One bracket must hold two sprung blocks, one heating and one cooling, over the bands of a bag sealer. It is fixed to a vertical steel plate with M4 threads at x = -112, 0 and 112 mm, 46 mm above the seal line.

Its underside lies 36 mm above that line. The blocks' 4 mm pins pass up through it at x = ±40 and ±98 mm, 33.5 mm in front of the plate. The heating block, on the positive side, is brass and reaches 250 °C. Four springs push up with 5 N each.

An M4 stop screw at x = 3.5 mm, 12.5 mm out, moves 0.8 mm toward +x as its arm lifts; its spring pushes up with 20 N.

At x = ±69 mm a 6 mm cam shaft lies on the bracket, pointing forward from the plate. Its 4 mm neck, at the plate, must keep it from sliding out.

Room ends at x = ±128 mm. The room is damp. 800 a year.

A single angle of 2.5 mm sheet does the job: laser-cut, bent once, 244 mm long. Stainless 304 needs no paint, which wouldn't last beside a 250 °C block, and it doesn't rust.

The shelf is 42.5 mm deep, so 9 mm remain in front of the pins' centres. The springs' 40 N hardly load it: (20 x 31 + 20 x 10) N mm / 245 mm³ = 3.35 MPa at the bend.

Three pins have 4.2 mm round holes. The fourth, at x = 98 mm, has a slot 5.6 mm long, because the brass grows about 0.3 mm between its pins and would otherwise jam. The stop screw's hole is 1 mm longer than wide, toward +x, to follow the arm.

Two notches, 4.5 mm wide, take the cams' necks; the 6 mm shaft can't pass them. They run through the upright and 7.5 mm out from the plate, past the bend, so that each cam lies on flat sheet. They divide the upright into three, and each piece has its own screw.

The part in CadQuery (millimetres):

```python
"""Upper holder.

x = 0 is its middle and z = 0 the seal line; the plate's face is at y = 1.5, and -y points forward.
The constants' places along x count from 50 mm left of the middle.
"""

import cadquery as cq

SIDES = (-1, 1)  # left, right; or front, rear
SHEET = 1.5
CLEAR = {3: 3.4, 4: 4.5, 5: 5.5, 6: 6.6, 8: 9, 10: 11, 12: 13}  # clearance holes
BAND_Y = -32
HEAT_X = 119
PINCH_X = 43.5
COOL_X = -19
BLOCK_PIN_X = 29
BLOCK_PINS = [x + s * BLOCK_PIN_X for x in (HEAT_X, COOL_X) for s in SIDES]
HOLDER_X, HOLDER_Z, HOLDER_T, HOLDER_SCREW_X, HOLDER_SCREW_Z = (-72, 172), 36, 2.5, (-62, 50, 162), 46
PIN_HOLE, BLOCK_GROWTH = 4.2, 0.6  # the heating block's right pin stands in a slot, since the brass grows 0.3 between the pins
HOLDER_TOP = HOLDER_Z + HOLDER_T
CAM_NECK = 4
PINCH_SPRING_X = PINCH_X + 10
PINCH_SPRING_Y = -11


def level(z):
    return cq.Workplane("XY", origin=(0, 0, z))


def holder():
    middle = sum(HOLDER_X) / 2
    slot_width = PIN_HOLE + 0.2
    rear, top, bend = BAND_Y - 9, HOLDER_SCREW_Z + 6, 2 * HOLDER_T
    return (
        cq.Workplane("YZ")
        .moveTo(rear, HOLDER_Z)
        .lineTo(SHEET - bend, HOLDER_Z)
        .tangentArcPoint((SHEET, HOLDER_Z + bend), relative=False)
        .lineTo(SHEET, top)
        .lineTo(SHEET - HOLDER_T, top)
        .lineTo(SHEET - HOLDER_T, HOLDER_Z + bend)
        .tangentArcPoint((SHEET - bend, HOLDER_TOP), relative=False)
        .lineTo(rear, HOLDER_TOP)
        .close()
        .extrude(HOLDER_X[1] - middle, both=True)
        .copyWorkplane(level(HOLDER_Z))
        .pushPoints([(x - middle, BAND_Y) for x in BLOCK_PINS if x != BLOCK_PINS[1]])
        .circle(PIN_HOLE / 2)
        .cutBlind(HOLDER_T)
        .copyWorkplane(level(HOLDER_Z))
        .pushPoints([(BLOCK_PINS[1] - middle, BAND_Y)])
        .slot2D(2 * BLOCK_GROWTH + slot_width, slot_width)
        .cutBlind(HOLDER_T)
        .copyWorkplane(cq.Workplane("XZ", origin=(0, SHEET, 0)))
        .pushPoints([(x - middle, HOLDER_SCREW_Z) for x in HOLDER_SCREW_X])
        .circle(CLEAR[4] / 2)
        .cutBlind(HOLDER_T)
    )


middle, neck = sum(HOLDER_X) / 2, CLEAR[CAM_NECK] / 2
result = (
    holder()
    .copyWorkplane(level(HOLDER_TOP))
    .pushPoints([(PINCH_SPRING_X - middle + 0.5, PINCH_SPRING_Y)])
    .slot2D(1 + PIN_HOLE + 0.2, PIN_HOLE + 0.2)
    .cutBlind(-HOLDER_T)
    # a notch takes each lifting cam's neck
    .copyWorkplane(level(HOLDER_Z))
    .pushPoints([(x - middle, SHEET - 1.5 * HOLDER_T) for x in (HEAT_X, COOL_X)])
    .rect(2 * neck, 3 * HOLDER_T)
    .cutBlind(HOLDER_SCREW_Z + 6 - HOLDER_Z)
)
```
